Three motor leads, each 2.3 mm thick and 7 mm apart in a row, pass through a milled slot in an aluminium housing. Protect their insulation from its edges.

The slot has round ends and measures 26 x 12 mm. The wall is 7.5 mm thick at its thinnest, and a steel core lies directly behind part of the slot, so nothing may stand out on the inside. Outside is a closed connector room, with at least 4 mm free round the slot; the leads bend away there, the lowest 1.8 mm above the wall. The part goes in from outside, before the leads are drawn through. It sees up to 100 °C and traces of oil, and has no sealing to do. We build 12,000 motors a year, one slot in each.

The part is a soft sleeve with a lip on the outside only, because the core behind the slot leaves no room for a second one. Nitrile rubber stands the oil and is moulded in one piece.

With no inner lip, grip must hold it: the sleeve is 0.2 mm larger than the slot all round, 26.4 x 12.4 mm. It reaches 7 mm into the 7.5 mm wall, so it covers nearly the whole edge and stays off the core. A 0.5 mm chamfer at the inner end helps it in.

The opening is 23 x 9 mm. The three leads span 14 + 2.3 = 16.3 mm, so they pass with their ends free to move. The lip is 1 mm thick and stands 1.5 mm past the slot's edge, which sets the depth when the sleeve is pushed home.

CAD program (OpenSCAD, mm):

```openscad
// Grommet. Lines the housing's window; z = 0 is the connector face.

$fn = 96;

eps = 0.01;

LEAD = 0.5;  // lead-in chamfers
WINDOW_L = 26;
WINDOW_W = 12;
GROMMET_WALL = 1.5;
GROMMET_L = 7;
GROMMET_LIP = 1;
GROMMET_GRIP = 0.2;

// The window's outline along y, grown by d on every side
module window(d) {
    hull()
        for (s = [-1, 1])
            translate([0, s * (WINDOW_L - WINDOW_W) / 2])
                circle(r = WINDOW_W / 2 + d);
}

module grommet() {
    difference() {
        union() {
            // sleeve, with a lead-in at its far end
            hull() {
                translate([0, 0, -GROMMET_L + LEAD])
                    linear_extrude(GROMMET_L - LEAD)
                        window(GROMMET_GRIP);
                translate([0, 0, -GROMMET_L])
                    linear_extrude(GROMMET_L)
                        window(GROMMET_GRIP - LEAD);
            }
            // lip
            linear_extrude(GROMMET_LIP)
                window(GROMMET_WALL);
        }
        // opening
        translate([0, 0, -GROMMET_L - eps])
            linear_extrude(GROMMET_L + GROMMET_LIP + 2 * eps)
                window(-GROMMET_WALL);
    }
}

grommet();
```
